- Closes a hand control and carries its switches, where a patient reads and sets six knobs.
- Datum: the middle of the box; x across, y along.
- Box: 82 × 136 outside, 2 mm walls, 6 mm corner radius. Bosses 7 square take 2.9 mm tapping screws at a pitch of 73 × 127.
- Stop button: 16 mm thread at (0, 52), with a 28 mm head. Start button: 7 mm thread at (26, 54). Lamp: 3 mm at (19, 44).
- Knob shafts: 6 mm, rising from a board below, at x = −20, 0 and 20 and y = 7 and −13. The knobs are 12 across and turn 270°.
- Load: a firm slap on the stop button.
- Lies on a bed or couch; 40 a year.

The lid is a plate full of holes and marks, and printing makes all of them at no extra cost. It is sintered in PA12 with the lips up, 2 mm thick like the box's walls.

Four lips, 2 mm high, find the inside of the walls with 0.4 mm of play. They taper, so the lid drops in easily, and they stop short of the corner bosses. The top edge is chamfered by 1 mm for the hand.

The panel holes are 0.2 to 0.4 mm over their parts. The shafts come from the board, not from the lid, so their holes are 7 mm and forgive an error of 0.5 mm. Each knob has seven ticks over 270°, sunk 0.5 mm. They lie between 6.8 and 9.2 mm from the shaft: outside the 12 mm knob, and still clear of the next scale at a pitch of 20 mm.

The six scales are alike, and without names a patient could turn up a force by mistake. So each knob's name is sunk 0.5 mm beside its scale, in bold letters with capitals 4 mm high, on up to two lines. "Ankle up", "Ankle down" and "Ankle force" stand above the upper row, between y = 18 and 30: clear of the ticks, which end at y = 16.2, and of the stop's head, which begins at y = 38. "Toe bend", "Speed" and "Toe force" stand below the lower row, between y = −22 and −33.

The model, in CadQuery:

```python
"""Box lid. Carries the stop, the start button, the lamp and a scale and a name for each knob; its lips find the box's walls."""

import cadquery as cq

CLEAR_M3 = 3.4
BOX_WIDTH = 82
BOX_LENGTH = 136
BOX_WALL = 2
BOX_CORNER = 6
LID_THICK, LID_LIP, LID_PLAY, LID_SCREW_PITCH = 2, 2, 0.4, (73, 127)
BOX_BOSS = 7
BOARD_Y = -7
PANEL_HOLES = {"stop": (0, 52, 16.2), "start": (26, 54, 7.4), "lamp": (19, 44, 3.4)}  # in the lid: x, y, diameter
KNOBS = {"ankle up": (-20, 14), "ankle down": (0, 14), "ankle force": (20, 14), "toe bend": (-20, -6), "speed": (0, -6), "toe force": (20, -6)}  # on the board
KNOB_HOLE = 7
TICKS, TICK_SWEEP, TICK_CIRCLE, TICK_SIZE, TICK_DEPTH = 7, 270, 8, (2.4, 0.8), 0.5
NAME_SIZE, UPPER_NAMES, LOWER_NAMES = 5.6, 30, -22  # the font size makes capitals 4 high; y of the names' tops, above the upper row and below the lower


width, length = (size - 2 * (BOX_WALL + LID_PLAY) for size in (BOX_WIDTH, BOX_LENGTH))
short = 2 * (BOX_BOSS + LID_LIP)
side_lips = (
    cq.Workplane("XY")
    .rarray(width - LID_LIP, 1, 2, 1)
    .rect(LID_LIP, length - short)
    .extrude(-LID_LIP, taper=10)
)
end_lips = (
    cq.Workplane("XY")
    .rarray(1, length - LID_LIP, 1, 2)
    .rect(width - short, LID_LIP)
    .extrude(-LID_LIP, taper=10)
)
lid = (
    cq.Workplane("XY")
    .box(BOX_WIDTH, BOX_LENGTH, LID_THICK, centered=(True, True, False))
    .edges("|Z")
    .fillet(BOX_CORNER)
    .faces(">Z")
    .edges()
    .chamfer(1)
    .union(side_lips)
    .union(end_lips)
    .faces(">Z")
    .workplane(origin=(0, 0, LID_THICK))
    .rarray(*LID_SCREW_PITCH, 2, 2)
    .hole(CLEAR_M3)
    .pushPoints([(x, BOARD_Y + y) for x, y in KNOBS.values()])
    .hole(KNOB_HOLE)
)
for x, y, diameter in PANEL_HOLES.values():
    lid = lid.pushPoints([(x, y)]).hole(diameter)

for name, (x, y) in KNOBS.items():
    ticks = (
        cq.Workplane("XY", origin=(x, BOARD_Y + y, LID_THICK))
        .polarArray(TICK_CIRCLE, 90 - TICK_SWEEP / 2, TICK_SWEEP, TICKS)
        .rect(*TICK_SIZE)
        .extrude(-TICK_DEPTH)
    )
    # the names are sunk as deep as the ticks
    text = cq.Compound.makeText(
        name.capitalize().replace(" ", "\n"), NAME_SIZE, TICK_DEPTH, font="Arial", kind="bold", halign="center", valign="top"
    )
    bounds = text.BoundingBox()
    top = UPPER_NAMES if y > 0 else LOWER_NAMES
    text = text.translate(cq.Vector(x - (bounds.xmin + bounds.xmax) / 2, top - bounds.ymax, LID_THICK - TICK_DEPTH))
    lid = lid.cut(ticks).cut(text)

result = lid
```
